- Seals the lid of a worn electronics case against sweat and splashes.
- Datum: centre of the case's rim, in the plane of the rim.
- Case rim: outline 135.4 x 125.4 mm, corner radius 10.7 mm, wall 1.6 mm.
- Lid: flat inside face, held 1.2 mm above the rim by four screw bosses, 8 mm across, at (±57, ±52).
- A stiffening rib on the lid, with its root fillet, starts 3.7 mm inside the rim's outline. The lid's skirt starts 0.5 mm outside it.
- The lid may bow slightly between the screws, and the seal must hold there too.
- The lid is opened only for service, and the seal should come away with it.
- Needed: 500 a year.

With a fixed gap of 1.2 mm, thickness decides the seal. Foam of 2 mm is squeezed by 0.8 / 2 = 40% at the bosses. If the lid bows by a quarter of a millimetre between screws, it is still squeezed by over a quarter. Closed-cell foam is needed, since open cells would soak up sweat.

The outside follows the case's outline, 135.4 x 125.4 mm. The strip is 3.2 mm wide, twice the rim's wall. The outer half does the sealing, and the inner half gives the adhesive more area on the lid. It ends 0.5 mm short of the rib's fillet, so it lies flat.

It is cut in one piece from sheet on a steel-rule die. That leaves no joint to leak, and the die is cheap.

The part in OpenSCAD (millimetres):

```openscad
// Lid gasket.

$fn = 96;

CASE = [134, 124];
CASE_R = 10;
CASE_H = 41;
CASE_DRAFT = 1;
GASKET_T = 2;
GASKET_W = 3.2;

// Outline of the case at height z; the case opens toward its lid.
module case_outline(z, inset = 0) {
    grown = z * tan(CASE_DRAFT) - inset;
    offset(r = CASE_R + grown)
        square([CASE[0] - 2 * CASE_R, CASE[1] - 2 * CASE_R], center = true);
}

linear_extrude(height = GASKET_T)
    difference() {
        case_outline(CASE_H);
        case_outline(CASE_H, GASKET_W);
    }
```
